The walking robot's printed feet are hard and slip on smooth floors. Give each foot a tread under its main part; the toe is a separate piece with its own.

The underside is flat. With y measured from the ankle, positive to the rear, its half-width is 43 mm at y -55, 40 at 0, 37 at 42 and 26 at 65, and the heel ends at y 72. In front it ends at y -99 across the middle 64 mm, and at y -109 to each side of that. The toe's floor ends at y -101 and tilts up to 35 degrees about an axis just ahead of that edge, so don't touch it. Left and right undersides are alike and symmetrical.

At worst one foot carries the whole robot, 17 kg, in short, slow steps on dry, level indoor floors. There are two feet, and we build 20 robots a year.

Grip and a little cushioning are all that is asked. Spread over some 13,000 mm², 17 kg is only 0.013 MPa, so a plain flat sheet will do and no moulded tread is needed. At 40 a year it is laser-cut from 3 mm rubber, which needs no tool, and glued to the foot.

The outline follows the underside a little inside its edge at the sides and the heel, so that the rim does not catch and peel. It is 168 mm long and about 84 mm across at its widest. The front edge is straight at y -99, which leaves 2 mm to the toe's floor. Across the middle 64 mm it is flush with the foot's own edge and could peel there, so the glue must reach right up to it. The corners are rounded, with large radii at the heel. Because the outline is symmetrical, one shape serves both feet.

CAD program (CadQuery, mm):

```python
"""Sole."""

import cadquery as cq

GAP = 1  # between links that turn on each other
TOE = cq.Vector(0, -105, -45)
SOLE_THICK = 3
TOE_HEEL = 4


def both(half):
    """A half outline, and its mirror image about u = 0."""
    return [*half, *((-u, *rest) for u, *rest in half[::-1] if u)]


# corners (u, v, radius)
SOLE_OUTLINE = both([(41, TOE.y + TOE_HEEL + 2 * GAP, 3), (42, -80, 60), (39, 0, 200), (34, 56, 24), (14, 69, 8)])

points = [(u, v) for u, v, radius in SOLE_OUTLINE]
outline = cq.Sketch().polygon([*points, points[0]])
for u, v, radius in SOLE_OUTLINE:
    outline = outline.reset().vertices(cq.selectors.NearestToPointSelector((u, v, 0))).fillet(radius)

result = cq.Workplane("XY").placeSketch(outline.reset()).extrude(SOLE_THICK)
```
